A robot's forearm joins its elbow, at x = 0, to a parallel wrist axis at x = 280 mm. Depths z run from the covers' outer face.

- Elbow flange: 85.91 mm, z −75.5 to −63; twelve radial M4 threads at −69.7, from 15° every 30°; 4 mm dowel at (39, 0), reaching −60; O-ring groove from 65.5 to 69.5 mm diameter.
- Wrist drive, inserted from z −100: flange 65.47 mm, seated at −81; body 55 mm up to −23.6 and 53 mm above, with an O-ring at −76 that seals in the forearm's bore. Eight M2.5 screws on a 60.2 mm circle, at 30° pitch without 0°, 90°, 180° and 270°; 2.5 mm dowel at (287.8, 29.1).
- Two covers on a seat at z −11, starting at x 62.5 and parting at 226. M2.5 screws: x 77, 98, 187, 207 at y ±17.5; (233.5, ±11); (311.2, 0).
- A 5 mm harness runs inside from elbow to wrist.
- Up to 113 N m bending about the elbow's axis, 68 N m across it, and 50 N m twist; splash.
- Keep it light. Yearly need: 500.

Low weight and an inside that hands can reach call for a thin channel, closed later by the covers. Sand casting in A356 on one core gives it 3.5 mm walls. Milling then finishes the seats and cuts the fine lines round the beam, which are too small for sand.

The beam is 43 mm wide and 44 mm deep over its cover, and flares into a 98 mm barrel at the elbow and a 70 mm one at the wrist. Bending about the elbow's axis stays under 35 N/mm² even at the fine lines round the outside, which are 0.4 mm deep, by the channel's walls alone: 113,000 × 21.1 / 73,000 = 33. Bending across the elbow's axis is worst where the channel is open, from x 118, with 50 N m left there: 50,000 × 20.2 / 33,000 = 31. If both act at once, they add up at the channel's upper edges there: 113,000 × 21.5 / 85,000 = 29, and 29 + 31 = 60 N/mm². A356 hardened to T6 yields at about 165.

An open channel is weak in twist. Two webs just under the seat close most of it to a box, and the harness passes beneath them. Bridges carry the gasket where the first cover starts and where the two covers part.

The elbow end is a collar over its flange. The wrist drive has a bored step, with 55.2 mm round its body.

CAD program (FreeCAD, mm):

```python
"""Forearm."""

import math
import FreeCAD as App
import Part
from FreeCAD import Vector

PITCH = {2: 0.4, 2.5: 0.45, 3: 0.5, 4: 0.7, 5: 0.8, 6: 1}
CLEAR = {2: 2.4, 2.5: 2.9, 3: 3.4, 4: 4.5, 5: 5.5, 6: 6.6}
SUNK_HEAD, SUNK_BY = 2.24, 0.25  # countersunk head over thread; its depth under a round face
LEAD, SMALL_LEAD = 0.5, 0.3  # lead-in chamfers
SLIP = 0.03
DOWEL_TIGHT = 0.02


class LARGE:
    """The drive in base, shoulder and elbow"""
    barrel, band = 98, 12
    collar, pilot, shoulder_bore = 93, 86, 63  # the driven link's end
    collar_screw, collar_screws, collar_screw_z = (4, 10), 12, 6.3
    flange_dowel, flange_dowel_r = (4, 10), 39


class SMALL:
    """The drive in the wrist and tool axes"""
    barrel = 70
    mouth, body = 65.5, 55  # the carrier's flange and body
    mount_screw, mount_places, mount_r, mount_dowel = (2.5, 20), 12, 30.1, (2.5, 8)
    main = (30, 55, 10)  # crossed roller bearing in an H7 seat


CAP_RIM = -3
MAIN_FRONT = -6
RUN_GAP, SHOULDER, SEAT_RING = 0.5, 5, 10.5  # turning gap, link shoulder, housing seat
DOWEL_DEPTH = 4
DOWEL_BOSS = 2
SEAT_PLAY = 0.2
TIES = 4


def circle(r, count, start=0):
    return [(r * math.cos(a), r * math.sin(a)) for a in (math.radians(start + 360 * k / count) for k in range(count))]


LARGE.face = LARGE.band + 1
LARGE.collar_angles = [360 * (k + 0.5) / LARGE.collar_screws for k in range(LARGE.collar_screws)]

# stations along the cartridge, from the mouth inward
SMALL.main_back = MAIN_FRONT - SMALL.main[2]
SMALL.seat = SMALL.main_back - 3
SMALL.mount_tap = SMALL.mount_screw[1] - CAP_RIM + SMALL.seat + 0.7
SMALL.mount_at = [p for k, p in enumerate(circle(SMALL.mount_r, SMALL.mount_places)) if k % (SMALL.mount_places // TIES)]
SMALL.dowel_at = circle(SMALL.mount_r, 1, 180 / SMALL.mount_places)
WALL = 3.5
STOCK = 2
LUG_RUN = 24
SEAM = 0.5
MARK_D, MARK_DEPTH, SCALLOP_D, SCALLOP_DEPTH, SCALLOP_Z = 4, 1, 12, 0.5, -10.5  # zero marks beside the joints


class WRIST_SIZES:
    lug_r = 4.5


class FORE:
    length, radii, barrels = 280, (LARGE.barrel / 2, SMALL.barrel / 2), (64, 100)
    half_width, depth, flare, corner, blend, edge = 21.5, 44, 60, 15, 16, 10
    rim, screw, screw_floor, lug_r, lug_depth = -10.5, (2.5, 10), -6.5, 4, 9
    cover_from = 62
    screws = [(x, k * 17.5) for x in (77, 98, 187, 207) for k in (1, -1)]
    cap_screws = [(233.5, 11), (233.5, -11), (280 + 31.2, 0)]
    bridges, bridge_depth = ((57, 67), (221, 238)), 7
    ribs, rib_height, webs, lug_bore = (110, 170), 12, ((60, 118), (162, 230)), 54
    seams, seam_width, seam_depth = (79, 103, 189, 213), 0.8, 0.4  # fine lines round the beam; the last runs on across the cover


FLARE_SINK = 1  # a flare runs out this far inside its barrel
WEB_SINK = 1  # the webs lie this far under the seat
X, Y, Z = Vector(1, 0, 0), Vector(0, 1, 0), Vector(0, 0, 1)


def chamfered(points):
    """A profile of (r, z); a third value chamfers that corner."""
    out = []
    for k, (r, z, *size) in enumerate(points):
        for other in (points[k - 1], points[(k + 1) % len(points)]) if size else [None]:
            share = size[0] / math.dist((r, z), other[:2]) if other else 0
            out.append((r + share * (other[0] - r), z + share * (other[1] - z)) if other else (r, z))
    return out


def turned(points):
    profile = [Vector(r, 0, z) for r, z in chamfered(points)]
    return Part.Face(Part.makePolygon(profile + profile[:1])).revolve(Vector(0, 0, 0), Z, 360)


def placed(shape, places):
    return [shape.transformed(place.toMatrix()) for place in places]


def on(points, z, flip=False):
    """Places on the plane z that look up, or down if flipped."""
    return [App.Placement(Vector(x, y, z), App.Rotation(X, 180 * flip)) for x, y in points]


def around(r, z, angles):
    """Places on a cylinder that look outward."""
    return [App.Placement(Vector(0, 0, 0), App.Rotation(Z, a)) * App.Placement(Vector(r, 0, z), App.Rotation(Y, 90)) for a in angles]


def drilled(places, d, depth):
    return placed(Part.makeCylinder(d / 2, depth, Vector(0, 0, -depth)), places)


def spotted(places, d, depth):
    """A shallow hole that ends in the drill's point."""
    return placed(turned([(0, 0.1), (d / 2, 0.1), (d / 2, -depth), (0, -depth - 0.3 * d)]), places)


def tapped(places, d, depth):
    """A blind thread, with the tap drill three pitches deeper."""
    core, deeper = d - PITCH[d], depth + 3 * PITCH[d]
    return placed(turned([(0, 0), (d / 2, 0), (d / 2, -depth), (core / 2, -depth), (core / 2, -deeper), (0, -deeper)]), places)


def countersunk(places, d, depth):
    top = SUNK_HEAD * d / 2 + SUNK_BY
    hole = turned([(0, 0.1), (top + 0.1, 0.1), (CLEAR[d] / 2, CLEAR[d] / 2 - top), (CLEAR[d] / 2, -depth), (0, -depth)])
    return placed(hole, places)


def collar_profile(j):
    """The end of a driven link that slips over an output flange, from the outside round to the shoulder's bore."""
    return [(j.collar / 2, j.band), (j.collar / 2, RUN_GAP, SMALL_LEAD), (j.pilot / 2, RUN_GAP, LEAD), (j.pilot / 2, j.face), (j.shoulder_bore / 2, j.face)]


def collar_holes(j, place):
    screws = [place * p for p in around(j.collar / 2, j.collar_screw_z, j.collar_angles)]
    dowels = [place * p for p in on([(j.flange_dowel_r, 0)], j.face, True)]
    return (countersunk(screws, j.collar_screw[0], (j.collar - j.pilot) / 2 + 1)
            + drilled(dowels, j.flange_dowel[0] + SLIP, DOWEL_DEPTH))


def collar(j, place):
    ring = turned([*collar_profile(j), (j.shoulder_bore / 2, j.face + SHOULDER), (j.barrel / 2 - 1, j.face + SHOULDER), (j.barrel / 2 - 1, j.band)])
    return ring.transformed(place.toMatrix())


def seat_ring(j, place):
    """The cast step in a barrel that a cartridge is screwed to."""
    ring = turned([(j.barrel / 2 - 1, 0), (j.mouth / 2 - STOCK, 0), (j.mouth / 2 - STOCK, j.seat + STOCK), (j.body / 2 - STOCK, j.seat + STOCK),
                   (j.body / 2 - STOCK, j.seat - SEAT_RING), (j.barrel / 2 - 1, j.seat - SEAT_RING)])
    return ring.transformed(place.toMatrix())


def scallop():
    """The zero mark at a barrel's mouth, as a ball mill leaves it."""
    r = SCALLOP_D / 2
    low, side = Vector(0, 0, -r), Vector(r, 0, 0)
    arc = Part.Arc(low, Vector(r * math.sqrt(0.5), 0, -r * math.sqrt(0.5)), side).toShape()
    lines = Part.makePolygon([side, Vector(r, 0, 1 - SCALLOP_Z), Vector(0, 0, 1 - SCALLOP_Z), low])
    return Part.Face(Part.Wire([arc] + lines.Edges)).revolve(Vector(0, 0, 0), Z, 360)


def scallop_place(j, place):
    return place * App.Placement(Vector(0, (j.barrel + SCALLOP_D) / 2 - SCALLOP_DEPTH, SCALLOP_Z), App.Rotation())


def cartridge_bore(j, place):
    bore, low = (j.body + SEAT_PLAY) / 2, j.seat - SEAT_RING - 1
    room = turned([(0, 0), (j.mouth / 2 + LEAD, 0), (j.mouth / 2, -LEAD), (j.mouth / 2, j.seat), (bore, j.seat, LEAD), (bore, low), (0, low)])
    return room.transformed(place.toMatrix())


def cartridge_holes(j, place):
    return (tapped([place * p for p in on(j.mount_at, j.seat)], j.mount_screw[0], j.mount_tap)
            + drilled([place * p for p in on(j.dowel_at, j.seat)], j.mount_dowel[0] - DOWEL_TIGHT, SEAT_RING)
            + placed(scallop(), [scallop_place(j, place)]))


def lugs(places, low, high):
    """Screw lugs (x, y, angle, radius) that run at that angle into the wall."""
    out = []
    for x, y, angle, r in places:
        sides = Part.makePolygon([Vector(0, r, 0), Vector(LUG_RUN, r, 0), Vector(LUG_RUN, -r, 0), Vector(0, -r, 0)])
        nose = Part.Arc(Vector(0, -r, 0), Vector(-r, 0, 0), Vector(0, r, 0)).toShape()
        lug = Part.Face(Part.Wire(sides.Edges + [nose])).extrude(Vector(0, 0, high - low))
        out += placed(lug, [App.Placement(Vector(x, y, low), App.Rotation(Z, angle))])
    return out


def dowel_boss(j, place):
    """Closes the dowel's hole, which lies outside the flange's O-ring."""
    boss = lugs([(j.flange_dowel_r, 0, 0, j.flange_dowel[0] + 1)], j.face, j.face + SHOULDER + DOWEL_BOSS)[0]
    return boss.transformed(place.toMatrix())


def along(edge, t):
    """The point at the share t of an edge."""
    return edge.valueAt(edge.FirstParameter + t * (edge.LastParameter - edge.FirstParameter))


def dog_bone(a, wall=0):
    """A link's outer body, or with wall the room inside it: a flared beam blended into two barrels."""
    half, flare, depth = a.half_width - wall, a.flare + wall, a.depth - 2 * wall
    ends = [(x, way, r - wall, length - wall + bool(wall)) for x, way, r, length in zip((0, a.length), (1, -1), a.radii, a.barrels)]
    flares, waist = [], []
    for x, way, r, _ in ends:
        r -= FLARE_SINK
        run, share = way * math.sqrt((r + flare) ** 2 - (half + flare) ** 2), r / (r + flare)
        arcs, roots = [], []
        for side in (way, -way):
            centre = Vector(x + run, side * (half + flare), -wall)
            root = Vector(x + run * share, side * (half + flare) * share, -wall)
            tip = Vector(x + run, side * half, -wall)
            middle = (root - centre) + (tip - centre)
            middle.normalize()
            start, end = (tip, root) if side == way else (root, tip)
            arcs.append(Part.Arc(start, centre + middle * flare, end).toShape())
            roots.append(root)
        flares.append([arcs[0], Part.makeLine(*roots), arcs[1]])
        waist.append(x + run)
    outline = [*flares[0], Part.makeLine(Vector(waist[0], -half, -wall), Vector(waist[1], -half, -wall)),
               *flares[1], Part.makeLine(Vector(waist[1], half, -wall), Vector(waist[0], half, -wall))]
    link = Part.Face(Part.Wire(outline)).extrude(Vector(0, 0, -depth))
    low = [e for e in link.Edges if abs(e.CenterOfMass.z + wall + depth) < 1e-3 and abs(e.CenterOfMass.y) > 1]
    link = link.makeFillet(a.corner - wall, low)
    for x, way, r, length in ends:
        barrel = Part.makeCylinder(r, length, Vector(x, 0, -wall - length))
        barrel.rotate(Vector(x, 0, 0), Z, 90 + 90 * way)  # the seam faces away from the beam
        link = link.fuse(barrel).removeSplitter().Solids[0]
        joint = []
        for e in link.Edges:
            points = [along(e, t) for t in (0, 0.5, 1)]
            if (all(abs(math.hypot(p.x - x, p.y) - r) < 1e-3 for p in points)
                    and -depth - 0.1 < points[1].z + wall < -0.1 and (points[1].x - x) * way > 0):
                joint.append(e)
        link = link.makeFillet(a.blend, joint)
    top = max(link.Faces, key=lambda f: f.CenterOfMass.z)
    return link.makeFillet(a.edge - wall, top.Edges)


def link_lugs(a, screws, r):
    """Lugs that run square into a link's flank or barrel."""
    return [(x, y, math.degrees(math.atan2(y, min(x, 0) + max(x - a.length, 0))), r) for x, y in screws]


def slab(x0, x1, z0, z1):
    """A block right across a link."""
    return Part.makeBox(x1 - x0, 2 * LARGE.barrel, z1 - z0, Vector(x0, -LARGE.barrel, z0))


def ribs(a):
    return [slab(x - WALL / 2, x + WALL / 2, -a.depth, WALL + a.rib_height - a.depth) for x in a.ribs]


def webs(a):
    """They close the channel to a box, which carries the link's twist; the harness runs under them."""
    top = a.rim - SEAM - WEB_SINK
    return [slab(*span, top - WALL, top) for span in a.webs]


def cover_tap(a):
    return a.screw[1] - a.screw_floor + a.rim - SEAM + 0.7


FORE_SPAN = (FORE.cover_from, FORE.length + LARGE.barrel)
FORE_COVER_LUGS = link_lugs(FORE, FORE.screws, FORE.lug_r)
FORE_END_LUG = link_lugs(FORE, FORE.cap_screws[2:], WRIST_SIZES.lug_r)
FORE_LUGS = FORE_COVER_LUGS + link_lugs(FORE, FORE.cap_screws[:2], FORE.lug_r) + FORE_END_LUG
FORE_COLLAR = App.Placement(Vector(0, 0, -FORE.barrels[0] - LARGE.band), App.Rotation())
# The cartridge in the second barrel looks down; its -y side faces the beam.
FORE_DRIVE = App.Placement(Vector(FORE.length, 0, -FORE.barrels[1]), App.Rotation(Vector(1, 1, 0), 180))


def forearm_bridges():
    return [slab(*span, FORE.rim - SEAM - FORE.bridge_depth, 0) for span in FORE.bridges]


def forearm_core():
    seat = FORE.rim - SEAM
    room = dog_bone(FORE, WALL).cut(lugs(FORE_LUGS, seat - FORE.lug_depth, seat + STOCK + 1))
    return room.cut([*forearm_bridges(), *ribs(FORE), *webs(FORE), seat_ring(SMALL, FORE_DRIVE), dowel_boss(LARGE, FORE_COLLAR)])


def forearm_seams():
    """What the fine lines take off the beam's face and flanks."""
    lines = []
    width = FORE.seam_width
    for x in FORE.seams:
        y, z = FORE.half_width + 1, FORE.depth + 1
        outer = Part.makeBox(width, 2 * y, 2 * z, Vector(x - width / 2, -y, -z))
        y, z = FORE.half_width - FORE.seam_depth, FORE.depth - FORE.seam_depth
        inner = Part.makeBox(width, 2 * y, 2 * z, Vector(x - width / 2, -y, -z))
        corners = [e for e in inner.Edges if e.BoundBox.XLength > width / 2]
        lines.append(outer.cut(inner.makeFillet(FORE.corner - FORE.seam_depth, corners)))
    return lines


seat = FORE.rim - SEAM
arm = dog_bone(FORE).cut(slab(*FORE_SPAN, seat, 1))
arm = arm.cut(forearm_core())
arm = arm.cut(forearm_seams())
arm = arm.fuse(collar(LARGE, FORE_COLLAR)).removeSplitter()
arm = arm.cut(collar_holes(LARGE, FORE_COLLAR))
arm = arm.cut(cartridge_bore(SMALL, FORE_DRIVE))
arm = arm.cut(cartridge_holes(SMALL, FORE_DRIVE))
arm = arm.cut(drilled(on([(FORE.length, 0)], seat), FORE.lug_bore, FORE.lug_depth + 1))  # the end lug is milled clear of the cartridge
arm = arm.cut(tapped(on(FORE.screws + FORE.cap_screws, seat), FORE.screw[0], cover_tap(FORE)))
arm = arm.cut(spotted([FORE_COLLAR * p for p in around(LARGE.barrel / 2, LARGE.face + MARK_D - 1, [0])], MARK_D, MARK_DEPTH))

result = arm
Part.show(result)
```
